We need 5,000 lids a year for a control box holding a 24 to 36 V board. Datum: centre of the base, on its standing plane; y rearward.

- Edge at z 8.6, 0.2 clear of the base's wall so that the screws clamp the board: 126 x 76 at z 0, 3° taper, front right and rear left notched 10 x 12. The base's 1 mm lip rises inside to z 10.1.
- Locates the 1.6 board, top face z 8, by its 2.2 holes at (-7, 8) and (44, 8). It is propped from below there and at (-16, 18), (0, 22). Screws of 2.9 come up through it at (-54.5, -24), (46, -24), (54.5, 24), (-44, 24), 9.4 past its top.
- Front openings for modular plugs at x -41.5 and 34, z 8.8 to 19.1, and a third at x -19 for a soft plug fitted from the open edge. Jacks reach z 23.75.
- Ten-step dial at (-7, 16): 5.2 head on a 7.6 collar, top z 26.8.
- Light guide at (26.5, 19.5): face 34 x 5, rim top z 27.8.
- Flush places on top for two 0.2 films: 98 x 28.6 at (0, 19.4), and 101 x 6 at (-1.5, -29.5) on the front slope.
- Brief 100 N push on top.

A hand leaning on a lid with three openings along its front edge sets the inside of this part. Four cross-shaped pillars stand on the board, three of them round the dial. Two of them bear only round their dowels, on 5.8 mm², so one alone would carry the 100 N at 17 MPa.

The lid is injection moulded in ABS V0 with 2.2 walls. All three ports face forward, so one slide forms them. Their windows cross the seam, which leaves the edge open for the soft plug.

Screw posts of 5.8 with 2.35 pilot holes are tied to the nearest walls by 1.2 ribs. The roof is thinned by 0.6 round them against sink marks. Two pillars end in 2 mm dowels, 51 apart, which set the board to the dial, lamps and ports.

The dial's hole is 5.4, and its sleeve ends 0.3 above the collar, so the lid can sink slightly without pinching the dial. Ten moulded ticks surround it. Recesses 0.2 deep keep the two films on top flush.

The part in FreeCAD (millimetres):

```python
"""Cover."""

import FreeCAD as App
import Part
from FreeCAD import Vector
from math import cos, radians, sin, tan

WIDTH, HEIGHT = 126, 28.5
DEPTH = 76
DRAFT, CORNER_R, EDGE_R = 3, 1, 0.8
WALL = 2.2
INNER_R = 0.8
ROOT_R = 0.6
CORE_DRAFT = 1
PIN_DRAFT = 0.5
FIT, PLAY = 0.1, 0.2  # FIT ends the flank grooves short of the panel's ends; PLAY is the clearance round the light guide and the films
NOTCH_W, NOTCH_D, NOTCH_R = 10, 12, 4
SEAM_Z = 8.6
LIP_T, LIP_H, LIP_PLAY = 1, 1.5, 0.15
GATE_X = 0  # the cover's rear wall keeps its full thickness at the gate
LEDGE_Z, LEDGE_DEEP = 25.8, 0.15  # the fine step along the top of the front
SHOULDER_Y, SHOULDER_SLOPE, SHOULDER_R = -20, 5, 60
PANEL_W, PANEL_D, PANEL_Y, PANEL_H, PANEL_EDGE_R = 102.5, 54, 8, 1.5, 0.5
FLANK_W, FLANK_DEEP = 1, 0.4  # groove along each side of the raised panel
EAR_H = 4.2
TOP_Z, LIP_Z = HEIGHT + PANEL_H, SEAM_Z + LIP_H
FRONT = App.Placement(Vector(0, -DEPTH / 2, 0), App.Rotation(Vector(1, 0, 0), 90 - DRAFT))
SHOULDER = App.Placement(Vector(0, SHOULDER_Y, HEIGHT), App.Rotation(Vector(1, 0, 0), SHOULDER_SLOPE))
JACK_XS, BLANK_X = (-41.5, 34), -19
BEZEL, BEZEL_R, BEZEL_Z, BEZEL_DEEP, BEZEL_SLOPE = 18.2, 3.5, 14.4, 0.8, 10
WINDOW_W, WINDOW_H, WINDOW_Z, WINDOW_TOP_R, WINDOW_SILL_R = 15, 13.8, 14.9, 2, 0.5
PORT_XS = (*JACK_XS, BLANK_X)
SHUT_OFF = 0.4  # how far a window's cut runs on past the wall
BOARD_TOP = 8
SCREW_Y = 24
SCREWS = [(-54.5, -SCREW_Y), (46, -SCREW_Y), (54.5, SCREW_Y), (-44, SCREW_Y)]
PILOT_D = 2.35
POST_D = 5.8
TIE_T, TIE_L, TIE_Z, TIE_ANGLES = 1.2, 10, 11, (180, -30, 0, 155)  # each post's rib to the nearest wall
RELIEF_D, RELIEF_DEEP = 8.2, 0.6  # the roof is thinner round each post, against sink marks
PILLARS = [(-7, 8), (44, 8), (-16, 18), (0, 22)]  # they carry the roof on the board, three of them round the dial
PILLAR_W, PILLAR_T, DOWEL_D, DOWEL_L, LEAD_IN = 5, 1, 2, 1.5, 0.4
DOWELS = PILLARS[:2]
DIAL, DIAL_HOLE, SCALE_D = (-7, 16), 5.4, 6.6
STEPS, TICK_W, TICK_DEEP = 10, 0.5, 0.3
DIAL_SUNK = 0.6
DIAL_HEAD_H = 2.6
SLEEVE_D = 8
END_PLAY = 0.3
COLLAR_Z = TOP_Z - DIAL_SUNK - DIAL_HEAD_H
LENS, LENS_W, LENS_D = (26.5, 19.5), 34, 5
FILM, FILM_R = 0.2, 0.5  # the thickness, with the adhesive
OVERLAY, OVERLAY_W, OVERLAY_D = (0, 19.4), 98, 28.6
STRIP, STRIP_W, STRIP_D = (-1.5, -9.5), 101, 6  # on the shoulder
OVERLAY_Z = TOP_Z - FILM
LENS_Z = TOP_Z - WALL
Z_AXIS = Vector(0, 0, 1)


def rounded(x, y, r, sill_r, z):
    """A rectangle from -x, -y to x, y with round corners, the two at -y with their own radius."""
    centres = ((x - r, y - r, r), (r - x, y - r, r), (sill_r - x, sill_r - y, sill_r), (x - sill_r, sill_r - y, sill_r))
    arcs = [Part.makeCircle(radius, Vector(cx, cy, z), Z_AXIS, 90 * i, 90 * i + 90)
            for i, (cx, cy, radius) in enumerate(centres)]
    edges = []
    for arc, following in zip(arcs, arcs[1:] + arcs[:1]):
        edges += [arc, Part.makeLine(arc.Vertexes[-1].Point, following.Vertexes[0].Point)]
    return Part.Wire(edges)


def drafted(width, depth, amount, angle, r=0, sill_r=None):
    """Extrudes a rectangle round the origin with draft: it narrows by angle a side."""
    sections = []
    for z in (0, amount):
        inset = abs(z) * tan(radians(angle))
        x, y = width / 2 - inset, depth / 2 - inset
        if r:
            sections.append(rounded(x, y, r - inset, (sill_r or r) - inset, z))
        else:
            corners = ((x, y), (-x, y), (-x, -y), (x, -y), (x, y))
            sections.append(Part.makePolygon([Vector(px, py, z) for px, py in corners]))
    return Part.makeLoft(sections, True, True)


def drafted_pin(diameter, amount, angle):
    """Extrudes a circle round the origin with draft: it narrows by angle a side."""
    r, length = diameter / 2, abs(amount)
    return Part.makeCone(r, r - length * tan(radians(angle)), length, Vector(0, 0, 0), Vector(0, 0, amount))


def drafted_panel(width, depth, height, corner_r, edge_r):
    """A drafted block with a rounded rim on top."""
    block = drafted(width, depth, height, DRAFT, corner_r)
    return block.makeFillet(edge_r, [e for e in block.Edges if e.CenterOfMass.z > height - 0.1])


def case_plan(inset, z):
    """The case's outline at height z, with its two notches, smaller all round by inset."""
    x, y = WIDTH / 2 - inset, DEPTH / 2 - inset
    points = [(-x, -y), (x - NOTCH_W, -y), (x - NOTCH_W, NOTCH_D - y), (x, NOTCH_D - y),
              (x, y), (NOTCH_W - x, y), (NOTCH_W - x, y - NOTCH_D), (-x, y - NOTCH_D), (-x, -y)]
    return Part.makePolygon([Vector(px, py, z) for px, py in points])


def case_corners(form, inset, outer):
    """The upright edges at the outer corners, or those inside the notches."""
    x, y = WIDTH / 2 - inset - 2, DEPTH / 2 - inset - 2
    return [e for e in form.Edges if e.BoundBox.ZLength > TOP_Z / 2
            and (abs(e.CenterOfMass.x) > x or abs(e.CenterOfMass.y) > y) == outer]


def case_form(inset):
    """The drafted block of the case with its sloping shoulder, smaller all round by inset."""
    narrower = TOP_Z * tan(radians(DRAFT))
    form = Part.makeLoft([case_plan(inset, 0), case_plan(inset + narrower, TOP_Z)], True, True)
    form = form.makeFillet(NOTCH_R + inset, case_corners(form, inset, False))
    form = form.makeFillet(max(CORNER_R - inset, INNER_R), case_corners(form, inset, True))

    top, r, slope = HEIGHT - inset, SHOULDER_R - inset, radians(SHOULDER_SLOPE)
    blend_y = SHOULDER_Y + r * tan(slope / 2)
    blend = [Vector(-WIDTH, blend_y - r * sin(a), top - r + r * cos(a)) for a in (0, slope / 2, slope)]
    outline = Part.makePolygon([
        blend[2],
        Vector(-WIDTH, -DEPTH, top - (DEPTH + SHOULDER_Y) * tan(slope)),
        Vector(-WIDTH, -DEPTH, 0),
        Vector(-WIDTH, DEPTH, 0),
        Vector(-WIDTH, DEPTH, top),
        blend[0],
    ])
    side = Part.Face(Part.Wire(outline.Edges + [Part.Arc(*blend).toShape()]))
    return form.common(side.extrude(Vector(2 * WIDTH, 0, 0)))


def roof_edges(shape):
    """The rim of the top and its shoulder."""
    edges = [e for f in shape.Faces if f.BoundBox.ZMin > HEIGHT / 2 for e in f.Edges]
    rim = [e for e in edges if sum(e.isSame(other) for other in edges) == 1]
    return sorted(rim, key=lambda edge: -edge.Length)


def lip_form(more):
    """The outside of the base's lip, which is broken at the ports and the cover's gate, larger all round by more."""
    layer = Part.makeBox(2 * WIDTH, 2 * DEPTH, LIP_Z + 2 * more - EAR_H, Vector(-WIDTH, -DEPTH, EAR_H))
    width = BEZEL + 2 * (LIP_T - more)
    gaps = [Part.makeBox(width, 4 * WALL, HEIGHT, Vector(x - width / 2, y - 2 * WALL, 0))
            for x, y in [(x, -DEPTH / 2) for x in PORT_XS] + [(GATE_X, DEPTH / 2)]]
    return case_form(WALL - LIP_T - more).common(layer).cut(gaps)


def ports():
    """The three recessed windows, which cross the seam."""
    bezel = drafted(BEZEL, BEZEL, -BEZEL_DEEP, BEZEL_SLOPE, BEZEL_R)
    window = drafted(WINDOW_W, WINDOW_H, -WALL - SHUT_OFF, CORE_DRAFT, WINDOW_TOP_R, WINDOW_SILL_R)
    cuts = []
    for x in PORT_XS:
        cuts += [bezel.translated(Vector(x, BEZEL_Z, 0)), window.translated(Vector(x, WINDOW_Z, 0))]
    return [cut.transformed(FRONT.toMatrix()) for cut in cuts]


def top_openings():
    """The light guide's window, and the dial's hole with its ticks."""
    height = TOP_Z - COLLAR_Z
    lens = drafted(LENS_W + PLAY, LENS_D + PLAY, height, -CORE_DRAFT, FILM_R)
    hole = drafted_pin(DIAL_HOLE, height, -CORE_DRAFT)
    cuts = [lens.translated(Vector(*LENS, LENS_Z)), hole.translated(Vector(*DIAL, COLLAR_Z + END_PLAY))]
    tick = drafted(SCALE_D - DIAL_HOLE, TICK_W, height, -CORE_DRAFT).translated(Vector(DIAL_HOLE / 2, 0, 0))
    for i in range(STEPS):
        turned = tick.rotated(Vector(0, 0, 0), Z_AXIS, 90 + i * 360 / STEPS)
        cuts.append(turned.translated(Vector(*DIAL, OVERLAY_Z - TICK_DEEP)))
    return cuts


def cover_room():
    """The inside of the cover, with the rebate for the lip, the hollow of the raised panel and the reliefs round the posts."""
    form = case_form(WALL)
    form = form.makeFillet(ROOT_R, roof_edges(form))
    hollow = drafted_panel(PANEL_W - 2 * WALL, PANEL_D - 2 * WALL, PANEL_H, CORNER_R, ROOT_R)
    hollow = hollow.translated(Vector(0, PANEL_Y, HEIGHT - WALL))
    room = form.fuse([lip_form(LIP_PLAY), hollow]).removeSplitter()
    reliefs = Part.makeCompound([Part.makeCylinder(RELIEF_D / 2, 3 * WALL, Vector(x, y, TOP_Z - 3 * WALL))
                                 for x, y in SCREWS])
    reliefs = reliefs.common(room.translated(Vector(0, 0, RELIEF_DEEP)))
    return room.fuse(reliefs).removeSplitter()


cover = case_form(0)
cover = cover.makeFillet(EDGE_R, roof_edges(cover))
ledge = Part.makeBox(WIDTH, HEIGHT - LEDGE_Z, 2 * LEDGE_DEEP, Vector(-WIDTH / 2, LEDGE_Z, -LEDGE_DEEP))
cover = cover.cut(ledge.transformed(FRONT.toMatrix()))

# Raised panel, with a groove along each flank
groove_w, groove_d = PANEL_W + 2 * FLANK_W, PANEL_D - 2 * FIT
cover = cover.cut(Part.makeBox(groove_w, groove_d, FLANK_DEEP,
                               Vector(-groove_w / 2, PANEL_Y - groove_d / 2, HEIGHT - FLANK_DEEP)))
panel = drafted_panel(PANEL_W, PANEL_D, PANEL_H + FLANK_DEEP, EDGE_R, PANEL_EDGE_R)
cover = cover.fuse(panel.translated(Vector(0, PANEL_Y, HEIGHT - FLANK_DEEP))).removeSplitter()

# Recesses for the films
top = App.Placement(Vector(0, 0, TOP_Z), App.Rotation())
for plane, at, width, depth in ((top, OVERLAY, OVERLAY_W, OVERLAY_D), (SHOULDER, STRIP, STRIP_W, STRIP_D)):
    recess = drafted(width + 2 * PLAY, depth + 2 * PLAY, -FILM, BEZEL_SLOPE, FILM_R)
    cover = cover.cut(recess.translated(Vector(*at, 0)).transformed(plane.toMatrix()))

# Inside: screw posts tied to the nearest walls, the dial's sleeve and four finned pillars
room = Part.makeBox(2 * WIDTH, 2 * DEPTH, 2 * SEAM_Z, Vector(-WIDTH, -DEPTH, -SEAM_Z)).fuse(cover_room())
tie = drafted(TIE_L, TIE_T, HEIGHT, -PIN_DRAFT).translated(Vector((TIE_L + PILOT_D + TIE_T) / 2, 0, 0))
post = drafted_pin(POST_D, HEIGHT, -PIN_DRAFT).cut(drafted_pin(PILOT_D, HEIGHT, PIN_DRAFT))
sleeve = drafted_pin(SLEEVE_D, HEIGHT, -PIN_DRAFT)
pillar = drafted(PILLAR_W, PILLAR_T, HEIGHT, -PIN_DRAFT).fuse([
    drafted(PILLAR_T, PILLAR_W, HEIGHT, -PIN_DRAFT),
    drafted_pin(DOWEL_D, HEIGHT, -PIN_DRAFT),
]).removeSplitter()
inside = [sleeve.translated(Vector(*DIAL, COLLAR_Z + END_PLAY))]
for at, angle in zip(SCREWS, TIE_ANGLES):
    inside.append(tie.rotated(Vector(0, 0, 0), Z_AXIS, angle).translated(Vector(*at, TIE_Z)))
    inside.append(post.translated(Vector(*at, BOARD_TOP)))
inside += [pillar.translated(Vector(*at, BOARD_TOP)) for at in PILLARS]
cover = cover.cut(room.cut(inside))

# Two pillars end in dowels, which locate the board to the dial, the lamps and the ports
dowel = drafted_pin(DOWEL_D, -DOWEL_L, PIN_DRAFT)
dowel = dowel.makeChamfer(LEAD_IN, [e for e in dowel.Edges if e.CenterOfMass.z < LEAD_IN - DOWEL_L])
cover = cover.fuse([dowel.translated(Vector(*at, BOARD_TOP)) for at in DOWELS])
cover = cover.cut(ports() + top_openings())

result = cover.removeSplitter()
Part.show(result)
```
